In a robot's elbow, two motors turn one gear wheel, and this shaft takes its torque across the forearm into a reducer: 300 Nm at each start, twice that in an emergency stop, at 1210 rpm. Measured outward from the reducer's open end, its internal spline (module 1, 36 teeth, pressure angle 20°) reaches 160 mm inward, lip seals for a 40 mm shaft sit at 6 to 13 and 402 to 409, the wheel (bore 38.00, 36 wide, keyway 10 wide) at 426 to 462, and a 25 × 52 × 15 ball bearing at 478 to 493. Both ends run in oil with a dry space between the seals, and 150 are needed a year.

Torque flows only from wheel to spline, so the shaft is thick there and tapers off beyond the wheel to Ø32 and a Ø25 bearing seat. I turn it from 42CrMo4, 594 mm long.

The spline is 65 mm long and ends in a Ø33 neck where the hob runs out. That neck is the weakest section: 16 × 300,000 / (π × 33³) = 43 MPa, or 85 in an emergency stop.

Between the seals the shaft is a plain Ø40. It is induction-hardened in one pass and ground where the lips run, since they would wear a groove in soft steel.

The wheel stops against a Ø46 collar. Its seat is 38.03, and the 0.03 of shrink carries roughly 700 Nm by friction, so the 25 mm key is only a second safeguard.

The model, in FreeCAD:

```python
"""A3 shaft, with z pointing outward; the reducer's open end lies at z = -88."""

import math
import FreeCAD as App
import Part
from FreeCAD import Vector


def polar(r, angle):
    return Vector(r * math.cos(math.radians(angle)), r * math.sin(math.radians(angle)), 0)


MOTOR_SHAFT = 38
A3_GEAR_LENGTH = 220  # wider discs, for it works alone
HEAD_IN = -308
MOTOR_PLATE_T = 20
PAIR_FACE = 410
PAIR_SEAT = PAIR_FACE - MOTOR_PLATE_T
K5 = 0.012


def shrink(d):
    """The interference of a keyed shrink fit, which slides on at 150 C, under the heat that tempers the gears."""
    return 0.02 if d < 30 else 0.03 if d < 50 else 0.04 if d < 80 else 0.07


def tight(d):
    return d + shrink(d)


def stepped(start, *steps, lead=1):
    """The outside of a shaft, from (diameter, end) steps; each end and each rising shoulder has a lead-in."""
    corners, z = [], start
    for k, (d, end) in enumerate(steps):
        before, after = steps[k - 1][0] if k else 0, steps[k + 1][0] if k + 1 < len(steps) else 0
        low, high = min(lead, max(d - before, 0) / 5), min(lead, max(d - after, 0) / 5)
        corners += [(d / 2 - low, z), (d / 2, z + low)] if low >= 0.3 else [(d / 2, z)]
        corners += [(d / 2, end - high), (d / 2 - high, end)] if high >= 0.3 else [(d / 2, end)]
        z = end
    return corners


# DIN 6885: width, length, and depth in the shaft
SHORT_KEY = (10, 25, 5)


def key_seat(key, d, z):
    """The cutter for a key's seat, from the shaft's diameter and the height of the key's middle."""
    w, length, depth = key
    x, r, s = d / 2 - depth, w / 2, (length - w) / 2
    a, b = Vector(x, r, z + s), Vector(x, -r, z + s)
    c, e = Vector(x, -r, z - s), Vector(x, r, z - s)
    wire = Part.Wire([
        Part.Arc(a, Vector(x, 0, z + s + r), b).toShape(),
        Part.LineSegment(b, c).toShape(),
        Part.Arc(c, Vector(x, 0, z - s - r), e).toShape(),
        Part.LineSegment(e, a).toShape(),
    ])
    return Part.Face(wire).extrude(Vector(depth + 1, 0, 0))


def lathe(outside):
    """Revolves the corners (radius, height) about z."""
    corners = outside + [(0, outside[-1][1]), (0, outside[0][1])]
    points = [Vector(r, 0, z) for r, z in corners]
    profile = Part.Face(Part.makePolygon(points + points[:1]))
    return profile.revolve(Vector(0, 0, 0), Vector(0, 0, 1), 360)


WHEEL_W = 36
PINION_AT = -76
FIT = tight(MOTOR_SHAFT)
WHEEL_Y = PAIR_FACE + PINION_AT + 4
SPLINE_MODULE, SPLINE_Z, SPLINE_PLAY, NECK_D = 1, 36, 0.04, 33  # in the inputs of the A2 and A3 reducers; the hob runs out over a neck
SPLINE_D = SPLINE_MODULE * (SPLINE_Z + 2)
A3_SPLINE = (-190, -125)
TIP = [(FIT, WHEEL_Y + WHEEL_W), (32, PAIR_SEAT), (25 + K5, PAIR_SEAT + 14)]
WHEEL_KEY = (SHORT_KEY, MOTOR_SHAFT, WHEEL_Y + WHEEL_W / 2)


def main_shaft(spline, neck_end, *steps):
    start, end = spline
    corners = stepped(start, (SPLINE_D, end))[:2] + [(SPLINE_D / 2, end), (NECK_D / 2, end)] + stepped(end, (NECK_D, neck_end), *steps, *TIP)[2:]
    return lathe(corners).cut(key_seat(*WHEEL_KEY))


PRESSURE_ANGLE = 20


def flank(module, teeth, top, backlash):
    """(radius, half the tooth's angle in degrees) from root to tip."""
    pitch = module * teeth / 2
    base, root, tip = pitch * math.cos(math.radians(PRESSURE_ANGLE)), pitch - 1.25 * module, pitch + top * module

    def involute(r):
        a = math.acos(min(base / r, 1))
        return math.tan(a) - a

    half = (math.pi * module / 2 - backlash) / (2 * pitch) + involute(pitch)
    return [(r, math.degrees(half - involute(r))) for r in (root + (tip - root) * k / 6 for k in range(7))]


def curve(points):
    spline = Part.BSplineCurve()
    spline.interpolate(points)
    return spline.toShape()


def toothed(module, teeth, backlash):
    """The outline of a gear or spline, a little higher than its blank."""
    side, edges = flank(module, teeth, 1.1, backlash), []
    for k in range(teeth):
        rising = [polar(r, 360 * k / teeth - a) for r, a in side]
        falling = [polar(r, 360 * k / teeth + a) for r, a in side]
        after = polar(side[0][0], 360 * (k + 1) / teeth - side[0][1])
        edges += [
            curve(rising),
            Part.LineSegment(rising[-1], falling[-1]).toShape(),
            curve(falling[::-1]),
            Part.LineSegment(falling[0], after).toShape(),
        ]
    return Part.Face(Part.Wire(edges))


def splined(shaft, start, end):
    # the gaps between its teeth
    gaps = Part.makeCylinder(SPLINE_D / 2 + 1, end - start + 2, Vector(0, 0, start - 1))
    teeth = toothed(SPLINE_MODULE, SPLINE_Z, SPLINE_PLAY).extrude(Vector(0, 0, end - start + 4))
    teeth.translate(Vector(0, 0, start - 2))
    return shaft.cut(gaps.cut(teeth))


A3_SHAFT = main_shaft(A3_SPLINE, HEAD_IN + A3_GEAR_LENGTH + 0.5, (40, WHEEL_Y - 8), (46, WHEEL_Y))

result = splined(A3_SHAFT, *A3_SPLINE)
Part.show(result)
```
